Inside a sealed power thyristor, the load current must get from the chip stack to a stiff copper lead held by the lid. Stack and lid move about 0.01 mm apart as they warm. Datum: centre of the stack's top face, X towards the trigger wire.

- Below: 14.5 mm disc with a notch starting at X = 4.5 mm; soldered.
- Above: the lead's foot, 6 mm across, centred at X = −2 mm, underside 6.2 mm up; soldered.
- Trigger wire, 0.7 mm: upright at X = 6.1 mm to a height of 3.7 mm, then slanting to X = 3.5 mm at 6.3 mm. Keep 1 mm away.
- Steel cap at anode voltage, 21.8 mm bore: keep 2.8 mm away.
- 80 A mean in half sine waves, which is 80 × π/2 = 126 A rms; at most 10 A/mm².
- 50,000 a year.

A solid block would carry the current but push on the chip. I fold soft copper strip into an S, whose folds and middle leg bend a little as the lid moves. My estimate is 1.9 kN/mm, so 0.01 mm means about 19 N; this is still to be tested.

Strip of 12 by 1 mm would give 126/12 = 10.5 A/mm², which is 0.5 over the limit. So the strip is 12.8 mm wide and 1 mm thick, which gives 126/12.8 = 9.8 A/mm². Three thicknesses and two gaps of 1.6 mm make up the 6.2 mm of height. The gaps come from an inside radius of 0.8 mm, gentle enough for soft copper.

The lower leg stops at X = 4 mm, short of the notch. The upper leg is flat for 6 mm, just the length of the lead's foot. Free ends have 2.5 mm corners, which keeps the toe 0.6 mm inside the disc's rim. The widest point, at the lower fold, is 2.9 mm from the cap.

Blanking and two folds on a multi-slide make it.

The model, in build123d:

```python
"""Cathode strap."""

from build123d import *

CATHODE_X = -2
LEAD_FOOT_D = 6
STRAP_W, STRAP_T, STRAP_R, STRAP_CORNER = 12.8, 1, 0.8, 2.5
STRAP_TOE, STRAP_LOWER_FOLD = 4, -3  # along X
STRAP_UPPER_FOLD, STRAP_END = CATHODE_X + LEAD_FOOT_D / 2, CATHODE_X - LEAD_FOOT_D / 2
STRAP_RISE = STRAP_T + 2 * STRAP_R

# A soft S between disc and lead, which takes up the movement between cap and chip
low, middle, high = (STRAP_T / 2 + n * STRAP_RISE for n in range(3))
with BuildPart() as strap:
    with BuildSketch(Plane.XZ):
        with BuildLine():
            Line((STRAP_TOE, low), (STRAP_LOWER_FOLD, low))
            TangentArc((STRAP_LOWER_FOLD, low), (STRAP_LOWER_FOLD, middle), tangent=(-1, 0))
            Line((STRAP_LOWER_FOLD, middle), (STRAP_UPPER_FOLD, middle))
            TangentArc((STRAP_UPPER_FOLD, middle), (STRAP_UPPER_FOLD, high), tangent=(1, 0))
            Line((STRAP_UPPER_FOLD, high), (STRAP_END, high))
        trace(line_width=STRAP_T)
    extrude(amount=STRAP_W / 2, both=True)
    fillet(strap.edges().filter_by(Axis.Z), STRAP_CORNER)

result = strap.part
```
